An air cylinder works the clamp lever of a module gripper. This part ties the cylinder's rear pivot to the frame's slotted aluminium rail.

- The pivot is a shoulder screw with an M8 × 10 thread, put in from below. Its axis is vertical, 48 mm from the rail's face.
- The cylinder's eye is 10 mm thick and turns directly under this part.
- The rail's slot takes M6 nuts. Its centre is 10.75 mm above the face on which the screw's shoulder seats.
- A cross rail stands 29 mm to one side of the pivot axis.
- The cylinder pulls with 660 N, straight away from the rail, and pushes with 754 N.
- 120 are needed each year.

The pull acts about 16 mm below the rail's slot, so it tries to peel the part off the rail as well as draw it away. A solid block resists this better than a bent bracket, and it needs only sawing, drilling and tapping. I use S235 flat bar, 50 × 60 × 30 mm.

The block bears on the rail up to 19 mm above the screws. Prying about that top edge raises the pull from 660 N to about 1,200 N, or 600 N on each of two M6 screws. They run the full 60 mm through the block, 30 mm apart, and pass either side of the pivot's thread.

The pivot thread is 15 mm deep and blind. At 50 mm wide, the block stays 4 mm clear of the cross rail. The 60 mm length puts 12 mm of steel beyond the pivot axis.

The model, in build123d:

```python
"""Cylinder anchor. The clamp cylinder's pin is on z, under the block."""

from build123d import *

X, Y, Z = Vector(1, 0, 0), Vector(0, 1, 0), Vector(0, 0, 1)
SIDES = (-1, 1)
PITCH = {3: 0.5, 4: 0.7, 5: 0.8, 6: 1, 8: 1.25, 10: 1.5, 12: 1.75, 16: 2, 20: 2.5}
CLEAR = {3: 3.4, 4: 4.5, 5: 5.5, 6: 6.6, 8: 9, 10: 11, 12: 13.5, 16: 17.5, 20: 22}
PLATE_Z = 1832
PROFILE = 40
MAIN_Y = 393
MAIN_IN = MAIN_Y - PROFILE / 2
UPPER_SLOT_Z = PLATE_Z - PROFILE / 2
LEVER_Z = 1769
LEVER_T = 12
END_PLAY = 0.25
BAR_T = 10
GRIP_Y = -325
ANCHOR_W, ANCHOR_L, ANCHOR_H, ANCHOR_SCREW_X = 50, 60, 30, 15
ANCHOR_Z = LEVER_Z + LEVER_T + 2 * BAR_T + END_PLAY


def at(x=0, y=0, z=0, up=Z, along=None):
    """A place whose own z points along up, and whose own x points along along."""
    return Plane((x, y, z), x_dir=along or (X if abs(up.X) < 0.5 else Y * up.X), z_dir=up).location


def block(x, y, z, mode=Mode.ADD):
    """A box between pairs of coordinates; a single number is a size about zero."""
    spans = [sorted(s) if isinstance(s, tuple) else (-s / 2, s / 2) for s in (x, y, z)]
    with Locations(tuple((a + b) / 2 for a, b in spans)):
        Box(*(b - a for a, b in spans), mode=mode)


def boss(d, z0, z1, places=(Location(),), mode=Mode.ADD):
    """A cylinder from z0 to z1 along the z of each place."""
    with Locations(*(place * Pos(0, 0, (z0 + z1) / 2) for place in places)):
        Cylinder(d / 2, abs(z1 - z0), mode=mode)


def bores(d, depth, places):
    """Holes that go in at each place, against its z."""
    boss(d, -depth, 0, places, Mode.SUBTRACT)


def tapped(size, depth, places):
    """Blind threads, drilled three pitches deeper."""
    bores(size, depth, places)
    bores(round(size - PITCH[size], 1), depth + 3 * PITCH[size], places)


back = -MAIN_IN - GRIP_Y
with BuildPart() as part:
    block(ANCHOR_W, (back, back + ANCHOR_L), (0, ANCHOR_H))
    tapped(8, 15, [at(up=-Z)])
    bores(CLEAR[6], ANCHOR_L, [at(s * ANCHOR_SCREW_X, back, UPPER_SLOT_Z - ANCHOR_Z, -Y) for s in SIDES])

result = part.part
```
